Design the rear of two fixed beams under a travelling gantry bridge.

Datum: top face, centre line, midway along the rails; x runs along the beam.

- Two guide rails, 23 wide and 1,136 long, at y = ±68, M6 every 60 mm.
- A 24 x 24 rack, 1,120 long, back at y = +40, M6 every 125 mm at y = +32, and a 6 mm dowel near each end, at x = ±528 on the same line.
- Crash stops at y = 0, two M8 each: x = -563 and -547, and +582 and +598. One screw can pull 26 kN.
- Dogs that trip the limit sensors, at y = -35, two M3 each: x = -529 and -522, and +552 and +559.
- Cable tray brackets on the back face, y = +100: M6 pairs 80 mm below the top, around x = -458 and -58. Spare pairs on the front face, y = -100: 38 mm below the top, around x = ±422.
- Welded foot plates centred at x = -532.5 and +567.5.
- End plates, 5 mm thick, let into both ends of the beam and welded round.

The bridge puts up to 1.9 kN on the beam, which may bend 0.05 mm. Rails and rack must stay straight and parallel for years. Indoor use; 100 a year.

Stiffness and straight seats decide this part. A standard S235 tube, 200 x 100 x 10 and 1,200 long, bends FL³/48EI = 0.03 mm under 1.9 kN between feet 1,100 mm apart. Its side wall also puts the tray brackets at y = 100.

Rails and rack lie in seats milled 3 mm deep after the feet are welded on and the tube is stress-relieved, so the heat can't spoil them. Each rail bears on the outer shoulder of its seat, at y = ±79.5, and the rack's back on the one at y = 40. The other side of each seat has 1 mm to spare, so only one edge locates.

Under the seats 7 mm of wall remains, seven turns of M6. The stop screws sit between the seats and keep the full 10 mm for their 26 kN.

Four 25 mm holes in the side walls, drilled before welding, vent the closed tube in the furnace and later take lifting gear.

The part in build123d (millimetres):

```python
"""Far base tube."""

from typing import NamedTuple
from build123d import *

class Thread(NamedTuple):
    pitch: float
    core: float
    clear: float
    head: float
    counterbore: float
    key: float


class Guide(NamedTuple):
    rail_w: float
    rail_h: float
    waist: float
    screw: int
    hole: float
    counterbore: float
    sink: float
    height: float
    gap: float
    block_w: float
    block_l: float
    cap_l: float
    pattern: float
    tapped: float


class Beam(NamedTuple):
    length: float
    width: float
    height: float
    gauge: float
    rail_l: float
    rack_l: float
    stop_x: float
    stop_y: float
    dog_y: float
    lift_in: float
    tail: float  # further length at the +x end
    notches: tuple  # how deep the stops enter the two ends of the plate that rides on the beam
    eyes: tuple  # how far inside these ends the limit sensors look down


M = {3: Thread(0.5, 2.5, 3.4, 5.5, 6.5, 2.5), 4: Thread(0.7, 3.3, 4.5, 7, 8, 3), 5: Thread(0.8, 4.2, 5.5, 8.5, 10, 4),
     6: Thread(1, 5, 6.6, 10, 11, 5), 8: Thread(1.25, 6.8, 9, 13, 14, 6), 10: Thread(1.5, 8.5, 11, 16, 18, 8)}
SPARE_PITCHES, REAMER_SPARE = 3, 2  # in a blind hole the drill goes so far past the tap, and past the reamer
G25 = Guide(rail_w=23, rail_h=22, waist=16, screw=6, hole=7, counterbore=11, sink=9, height=36, gap=5.5, block_w=48, block_l=58, cap_l=11.5, pattern=35, tapped=9)
RAIL_PITCH = 60
RAIL_END = 15
TAB_EYE = 12
BASE = Beam(length=1045, width=200, height=100, gauge=136, rail_l=1016, rack_l=1000, stop_x=513, stop_y=0, dog_y=-35, lift_in=55,
            tail=35, notches=(44, 16), eyes=(11, -TAB_EYE))  # tail and notches give the braking way
FAR_MORE = 2 * RAIL_PITCH  # the far beam, its rails and its rack run so much further toward -x
FAR_BASE = BASE._replace(length=BASE.length + FAR_MORE, rail_l=BASE.rail_l + FAR_MORE, rack_l=BASE.rack_l + FAR_MORE, stop_x=BASE.stop_x + FAR_MORE / 2)
WALL, CORNER = 10, 15
SEAT, SEAT_SPARE = 3, 1  # depth of a seat, and its room on the side away from the shoulder
LIFT_D = 25
RACK = 24
RACK_BACK = 40
RACK_HOLE_IN = 8
RACK_PITCH = 125
RACK_DOWEL_IN = 32
DOWEL_D = 6
DOWEL_GRIP = 0.02
SLOT_PLAY = 0.06
BRIDGE_DOWEL_D = 12
BRIDGE_SLOT_L, BRIDGE_SLOT_W = 14, BRIDGE_DOWEL_D + SLOT_PLAY  # dowel slots of the bridge's tube; this beam has none
STOP_NOSE = 44
STOP_SCREWS = (10, 26)
BUFFER_T = 6
DOG_SCREWS = (18, 25)
X_TRAY_SPAN = 400
ANGLE_SCREW = 10
ANGLE_X, ANGLE_Z = 362, -38
X_TRAY_ANGLE_Z = -80
LINK_PITCH = 45
CHAIN_FOLD_X = -343  # the pins at which the cable chain's two straight runs end; x from midway along the front beam's rails
LOWER_LINKS = 4
CHAIN_FIXED_X = CHAIN_FOLD_X + (LOWER_LINKS + 1) * LINK_PITCH
TRIP = 52
X_TRAY_X = CHAIN_FIXED_X - X_TRAY_SPAN / 2 + FAR_MORE / 2
STOP_REACH = STOP_NOSE + BUFFER_T
BOTH = (-1, 1)
DOWN = (Align.CENTER, Align.CENTER, Align.MAX)
WAYS = {"+X": (1, 0, 0), "-X": (-1, 0, 0), "+Y": (0, 1, 0), "-Y": (0, -1, 0), "+Z": (0, 0, 1), "-Z": (0, 0, -1)}


def facing(point, up):
    """A place whose z points along up."""
    return Plane(point, x_dir=(0, 1, 0) if "X" in up else (1, 0, 0), z_dir=WAYS[up]).location


class Holes(NamedTuple):
    """Holes in the face that looks along up at that level; spots are the other two coordinates. For screws, size is the thread."""

    what: str
    kind: str  # tapped, clear, drilled or reamed
    size: float
    up: str
    level: float
    depth: float
    spots: list
    sink: float = 0
    blind: bool = False

    @property
    def d(self):
        return M[self.size].clear if self.kind == "clear" else self.size

    @property
    def core(self):
        """The drill for these holes."""
        return M[self.size].core if self.kind == "tapped" else round(self.d - 0.2, 1) if self.kind == "reamed" else self.d

    @property
    def spare(self):
        """How far that drill goes past the depth of a blind hole."""
        return SPARE_PITCHES * M[self.size].pitch if self.kind == "tapped" else REAMER_SPARE if self.kind == "reamed" else 0

    @property
    def points(self):
        k = "XYZ".index(self.up[1])
        return [(*spot[:k], self.level, *spot[k:]) for spot in self.spots]

    def seats(self, frame=Location(), lift=0):
        """Where the screws' heads bear."""
        return [frame * facing(point, self.up) * Pos(0, 0, lift - self.sink) for point in self.points]


def grid(xs, ys):
    return [(x, y) for x in xs for y in ys]


def pair(half, middle=0):
    return (middle - half, middle + half)


def row(count, pitch, middle=0):
    return [middle + (k - (count - 1) / 2) * pitch for k in range(count)]


def rail_row(length, middle=0):
    return row(int((length - 2 * RAIL_END) // RAIL_PITCH) + 1, RAIL_PITCH, middle)


def rack_row(length):
    return row(round(length / RACK_PITCH), RACK_PITCH)


def by_name(*patterns):
    return {pattern.what: pattern for pattern in patterns}


def ends(beam, half):
    """Two like places toward the ends of a beam."""
    return (-half, half + beam.tail)


def dog_edges(beam):
    """Where each limit sensor's eye is when its plate has the braking way left."""
    return [x - s * (TRIP + eye - notch) for s, x, eye, notch in zip(BOTH, ends(beam, beam.stop_x - STOP_REACH), beam.eyes, beam.notches)]


def beam_holes(beam, lifted_ends=2):
    rack_y = RACK_BACK - RACK_HOLE_IN
    stops = [(x, beam.stop_y) for screw in STOP_SCREWS for x in ends(beam, beam.stop_x - screw)]
    lifting = grid(ends(beam, beam.length / 2 - beam.lift_in)[:lifted_ends], [-beam.height / 2])
    return [Holes("rails", "tapped", G25.screw, "+Z", -SEAT, WALL - SEAT, grid(rail_row(beam.rail_l), pair(beam.gauge / 2))),
            Holes("rack", "tapped", 6, "+Z", -SEAT, WALL - SEAT, grid(rack_row(beam.rack_l), [rack_y])),
            Holes("rack dowels", "reamed", DOWEL_D - DOWEL_GRIP, "+Z", -SEAT, WALL - SEAT, grid(pair(beam.rack_l / 2 - RACK_DOWEL_IN), [rack_y])),
            Holes("stops", "tapped", 8, "+Z", 0, WALL, stops),
            Holes("studs", "clear", 6, "-Z", -beam.height, WALL, stops),  # for the studs that hold the tube on the mill
            Holes("dogs", "tapped", 3, "+Z", 0, WALL, [(edge + s * x, beam.dog_y) for s, edge in zip(BOTH, dog_edges(beam)) for x in DOG_SCREWS]),
            Holes("front lifting holes", "drilled", LIFT_D, "-Y", -beam.width / 2, WALL, lifting),
            Holes("back lifting holes", "drilled", LIFT_D, "+Y", beam.width / 2, WALL, lifting)]


def bracket_holes(up, xs, z):
    side = WAYS[up][1]
    return Holes(f"{'back' if side > 0 else 'front'} tray brackets", "tapped", 6, up, side * BASE.width / 2, WALL, [(x, z) for at in xs for x in pair(ANGLE_SCREW, at)])


FAR_BASE_HOLES = by_name(
    *beam_holes(FAR_BASE),
    bracket_holes("-Y", pair(ANGLE_X + FAR_MORE / 2), ANGLE_Z),
    bracket_holes("+Y", pair(X_TRAY_SPAN / 2, X_TRAY_X), X_TRAY_ANGLE_Z))


def drill(patterns):
    """Cuts these holes into the part that is being built."""
    for holes in patterns.values():
        with Locations(*holes.seats(lift=holes.sink)):
            Cylinder(holes.d / 2, holes.depth, align=DOWN, mode=Mode.SUBTRACT)
            if holes.sink:
                Cylinder(M[holes.size].counterbore / 2, holes.sink, align=DOWN, mode=Mode.SUBTRACT)
            if holes.blind and holes.spare:
                Cylinder(holes.core / 2, holes.depth + holes.spare, align=DOWN, mode=Mode.SUBTRACT)


def block(xs, ys, zs, mode=Mode.ADD):
    with Locations((xs[0], ys[0], zs[0])):
        Box(xs[1] - xs[0], ys[1] - ys[0], zs[1] - zs[0], align=Align.MIN, mode=mode)


def seats(beam):
    """The edges of the rail, rack and rail seats."""
    outer = (beam.gauge + G25.rail_w) / 2
    inner = outer - G25.rail_w - SEAT_SPARE
    return [(-outer, -inner), (RACK_BACK - RACK - SEAT_SPARE, RACK_BACK), (inner, outer)]


beam = FAR_BASE
holes = FAR_BASE_HOLES
undersides = ()
dowel_slots = ()

with BuildPart() as part:
    with BuildSketch(Plane.YZ.offset(-beam.length / 2)):
        with Locations((0, -beam.height / 2)):
            RectangleRounded(beam.width, beam.height, CORNER)
            RectangleRounded(beam.width - 2 * WALL, beam.height - 2 * WALL, CORNER - WALL, mode=Mode.SUBTRACT)
    extrude(amount=beam.length + beam.tail)
    for edges in seats(beam):
        block(ends(beam, beam.length / 2), edges, (-SEAT, 0), Mode.SUBTRACT)
    for stretch in undersides:
        block(stretch, pair(beam.width / 2), (-beam.height, SEAT - beam.height), Mode.SUBTRACT)
    for at in dowel_slots:
        with BuildSketch(Plane.XY.offset(-beam.height)):
            with Locations(at):
                SlotOverall(BRIDGE_SLOT_L, BRIDGE_SLOT_W, rotation=90)
        extrude(amount=WALL, mode=Mode.SUBTRACT)
    drill(holes)

result = part.part
```
